Closing the rear of a robot's head, this cover comes off for access to the computer, speaker and antenna. Its datum is the arch's mid-plane (y = 0, rearward positive), with x from the middle and z from the floor, in mm.

The front half has four bosses for 3.5 x 16 tapping screws, ending at (±184, −26, 1,247) and (±93, −44, 1,170). A 40 mm speaker, 5.5 deep, is glued inside at x = 0, z = 1,180, and a 12 x 40 film antenna at x = 60. The computer's plugs and leads reach back to about y = 9, and the speaker's lead needs 15 mm ahead of the speaker to bend.

A white cap encloses the arch, with its inside at x = ±242 at the foot. The uprights' skins end just below z = 1,140, with inner faces at x = ±213. Half of a 12 mm key hole lies in the joint under the right shoulder. It lives indoors, is wiped daily and holds about 13 W of electronics; 2,000 a year.

Like any curved cover at this volume it is moulded, here in PC-ABS with 3 mm walls, for the warmth inside and the knocks outside. The housing's flat back is at y = 52, so its inner face at 49 clears plugs and leads and gives speaker and antenna a flat place to stick to.

The front half's bosses end ahead of the joint. Four drafted tubes therefore reach forward through the shell to meet them. Each ends in a 3 mm floor with a 4 mm screw hole, and its 8 mm well lets a long driver in from behind. The screws stay short and their heads are sunk out of sight.

Nineteen holes of 3 mm, in two rings round a centre hole, let the sound out and open in the direction of the mould. The arms' lower ends are eased 3° inside, where the core passes out.

The part in FreeCAD (millimetres):

```python
"""Head back."""

import math
import FreeCAD as App
import Part
from FreeCAD import Vector

WALL = 3  # moulded PC-ABS
DRAFT = 1
SHUT_OFF = 3  # lean of the edges at which the halves of a mould shut on each other
HALF_WIDTH = 245  # over the white sides
ARCH_DEPTH = 90
INNER_X, INNER_R = 213, 20  # the black face of an upright, and its rounding
BLACK_HALF = ARCH_DEPTH / 2 - 1
HEAD_SEAM, ARCH_TOP, ARCH_CROWN = 1140, 1277, 7
ARCH_LEAN, ARCH_CORNER_R, ARCH_TOP_R = 5, 80, 1150
OPENING_TOP, OPENING_R, NECK_X, NECK_R, NECK_SLOPE = 1214, 60, 127, 20, 50
HOUSING_BOTTOM, HOUSING_HALF, HOUSING_SLOPE = 1124, 98, 13
HOUSING_R_LOW, HOUSING_R_HIGH, HOUSING_EDGE_R = 34, 16, 5
HOUSING_BACK, HOUSING_BACK_TOP = 52, 1257
SHELL_SCREWS = [(x * side, y, z) for side in (-1, 1) for x, y, z in ((184, -26, 1247), (93, -44, 1170))]  # where the shells' bosses meet
PAD_Z = ARCH_TOP + ARCH_CROWN + 1  # height of the seats on top of the white cap
MOUTH_X, MOUTH_Y, MOUTH_H = INNER_X + WALL, BLACK_HALF - INNER_R, 20  # inside the lower end of each shell's arm
POWER_KEY_HOLE = 12
POWER_KEY_ANGLE = 10
SPEAKER_Z = 1180
WELL_D = 8
SIDES = (-1, 1)
FAR = 700  # reach of a cut that goes right through
BACKWARD = Vector(0, 1, 0)


def tan(degrees):
    return math.tan(math.radians(degrees))


def sin(degrees):
    return math.sin(math.radians(degrees))


def cos(degrees):
    return math.cos(math.radians(degrees))


def outline(corners, y, shrink=0):
    """A closed outline at y through (x, z) or (x, z, corner radius), anticlockwise from the front, drawn in by shrink."""
    points = [Vector(c[0], y, c[1]) for c in corners]
    turns = []
    for i, corner in enumerate(corners):
        p = points[i]
        d1 = (p - points[i - 1]).normalize()
        d2 = (points[(i + 1) % len(points)] - p).normalize()
        n1, n2 = Vector(-d1.z, 0, d1.x), Vector(-d2.z, 0, d2.x)
        p = p + (n1 + n2) * (shrink / (1 + n1.dot(n2)))
        if len(corner) < 3:
            turns.append((p,))
            continue
        convex = n1.dot(d2) > 0
        radius = corner[2] - shrink if convex else corner[2] + shrink
        half_turn = d1.getAngle(d2) / 2
        reach = radius * math.tan(half_turn)
        middle = p + (d2 - d1).normalize() * (radius / math.cos(half_turn) - radius)
        turns.append((p - d1 * reach, middle, p + d2 * reach))
    edges = []
    for turn, following in zip(turns, turns[1:] + turns[:1]):
        if len(turn) == 3:
            edges.append(Part.Arc(*turn).toShape())
        edges.append(Part.LineSegment(turn[-1], following[0]).toShape())
    return Part.Wire(edges)


def both_sides(*corners):
    """The corners of a right half, and their mirror images."""
    return [*corners, *[(-c[0], *c[1:]) for c in reversed(corners)]]


def drafted(corners, start, end):
    """An outline drawn out from y = start to y = end, with draft."""
    return Part.makeLoft([outline(corners, start), outline(corners, end, (end - start) * tan(DRAFT))], True, True)


def tapered(d, length, origin, draft=0.5):
    """A boss or core pin along y, d across at its free end on the origin and thicker toward its root."""
    return Part.makeCone(d / 2, d / 2 + length * tan(draft), length, origin, BACKWARD)


def arch_outline(inset, y, shrink=0):
    half, top, low = HALF_WIDTH - inset, ARCH_TOP - inset, HEAD_SEAM - 10
    corner_x = half - (top - HEAD_SEAM) * tan(ARCH_LEAN)
    corner = Vector(corner_x, y, top - ARCH_TOP_R + math.sqrt(ARCH_TOP_R**2 - corner_x**2))
    foot_x = half + (HEAD_SEAM - low) * (half - corner_x) / (corner.z - HEAD_SEAM)
    foot = Vector(foot_x, y, low)
    hub = Vector(0, y, top - ARCH_TOP_R)
    # the rounding touches the leaning side and the crowned top
    radius = ARCH_CORNER_R - inset
    up = (corner - foot).normalize()
    inward = Vector(-up.z, 0, up.x)
    q = foot + inward * radius - hub
    along = -q.dot(up) + math.sqrt(q.dot(up) ** 2 - q.dot(q) + (ARCH_TOP_R - radius) ** 2)
    centre = hub + q + up * along
    outward = (centre - hub).normalize()
    radius -= shrink
    right = [
        foot + inward * shrink,
        centre - inward * radius,
        centre + (outward - inward).normalize() * radius,
        centre + outward * radius,
    ]
    left = [Vector(-p.x, p.y, p.z) for p in right]
    crown = hub + Vector(0, 0, ARCH_TOP_R - shrink)
    return Part.Wire([
        Part.LineSegment(left[0], right[0]).toShape(),
        Part.LineSegment(right[0], right[1]).toShape(),
        Part.Arc(right[1], right[2], right[3]).toShape(),
        Part.Arc(right[3], crown, left[3]).toShape(),
        Part.Arc(left[3], left[2], left[1]).toShape(),
        Part.LineSegment(left[1], left[0]).toShape(),
    ])


def back_housing_corners(inset=0):
    low, top = HOUSING_BOTTOM + inset, HOUSING_BACK_TOP - inset
    half = HOUSING_HALF - inset / cos(HOUSING_SLOPE) + inset * tan(HOUSING_SLOPE)
    return both_sides((half, low, HOUSING_R_LOW - inset), (half + (top - low) * tan(HOUSING_SLOPE), top, HOUSING_R_HIGH - inset))


def above_seam(z):
    """Everything above the head's seam, which rises toward the back from z at the mid-plane."""
    rise = FAR * tan(0.6)
    side = Part.makePolygon([
        Vector(-FAR, -FAR, z - rise),
        Vector(-FAR, FAR, z + rise),
        Vector(-FAR, FAR, z + FAR),
        Vector(-FAR, -FAR, z + FAR),
        Vector(-FAR, -FAR, z - rise),
    ])
    return Part.Face(side).extrude(Vector(2 * FAR, 0, 0))


def shell_body(inset=0):
    """The black half of the head behind the mid-plane: the band under the cap and the back housing."""
    low, start = HEAD_SEAM - 30, -1 if inset else 0
    outer_x, neck_x = INNER_X + inset, NECK_X - inset * tan(NECK_SLOPE / 2)
    top = OPENING_TOP + inset
    arms = both_sides(
        (neck_x - (top - low) / tan(NECK_SLOPE), low),
        (neck_x, top, NECK_R + inset),
        (outer_x - (top - HEAD_SEAM) * tan(ARCH_LEAN), top, OPENING_R + inset),
        (outer_x + (HEAD_SEAM - low) * tan(ARCH_LEAN), low),
        (FAR / 2, low),
        (FAR / 2, PAD_Z + 30),
    )
    end = BLACK_HALF - inset
    band = drafted(arms, start, end)
    rim = [
        e for e in band.Edges
        if abs(e.CenterOfMass.y - end) < 0.01
        and low + 5 < e.CenterOfMass.z < PAD_Z
        and abs(e.CenterOfMass.x) < HALF_WIDTH
    ]
    band = band.makeFillet(INNER_R - inset, rim)
    band = band.common(above_seam(HEAD_SEAM - inset / 2))
    if not inset:
        arch = Part.makeLoft([arch_outline(WALL + 0.2, 0), arch_outline(WALL + 0.2, ARCH_DEPTH, ARCH_DEPTH * tan(0.6))], True, True)
        band = band.common(arch)

    back = HOUSING_BACK - inset
    housing = drafted(back_housing_corners(inset), start, back)
    housing = housing.makeFillet(HOUSING_EDGE_R - inset, [e for e in housing.Edges if abs(e.CenterOfMass.y - back) < 0.01])
    return band.fuse(housing).removeSplitter()


SHOULDER_X = INNER_X - (OPENING_TOP - HEAD_SEAM) * tan(ARCH_LEAN) - OPENING_R * tan(45 - ARCH_LEAN / 2)  # where the opening's curve begins
POWER_KEY = Vector(SHOULDER_X + OPENING_R * sin(POWER_KEY_ANGLE), 0, OPENING_TOP - OPENING_R * (1 - cos(POWER_KEY_ANGLE)))
POWER_KEY_AXIS = Vector(-sin(POWER_KEY_ANGLE), 0, -cos(POWER_KEY_ANGLE))


def arm_mouths():
    """Inside, the wall at the lower end of each arm is eased toward the mid-plane."""
    x, past, z = MOUTH_X + MOUTH_Y * tan(DRAFT), MOUTH_Y + 1, HEAD_SEAM - 1
    mouths = []
    for s in SIDES:
        first = Vector(s * (x - past * tan(SHUT_OFF)), -1, z)
        wedge = Part.makePolygon([first, Vector(s * x, MOUTH_Y, z), Vector(s * (x + WALL), -1, z), first])
        mouths.append(Part.Face(wedge).extrude(Vector(0, 0, MOUTH_H)))
    return mouths


def head_wells():
    return [tapered(WELL_D, HOUSING_BACK - y, Vector(x, y + WALL, z)) for x, y, z in SHELL_SCREWS]


room = shell_body(WALL)
room = room.cut([tapered(WELL_D + 3.6, HOUSING_BACK - y + 5, Vector(x, y, z)) for x, y, z in SHELL_SCREWS])

shell = shell_body().cut(room)
shell = shell.cut(arm_mouths())
shell = shell.fuse([tapered(WELL_D + 3.6, 2 - y, Vector(x, y, z)) for x, y, z in SHELL_SCREWS]).removeSplitter()
shell = shell.cut([Part.makeCylinder(2, WALL, Vector(*screw), BACKWARD) for screw in SHELL_SCREWS])
shell = shell.cut(head_wells())
shell = shell.cut(Part.makeCylinder(POWER_KEY_HOLE / 2, 3 * WALL, POWER_KEY - POWER_KEY_AXIS * (1.5 * WALL), POWER_KEY_AXIS))

grille = []  # speaker grille
for radius, count in ((0, 1), (6.5, 6), (13, 12)):
    for i in range(count):
        angle = 360 / count * i
        centre = Vector(radius * cos(angle), HOUSING_BACK, SPEAKER_Z + radius * sin(angle))
        grille.append(Part.makeCylinder(1.5, WALL, centre, Vector(0, -1, 0)))
shell = shell.cut(grille)

result = shell.removeSplitter()
Part.show(result)
```
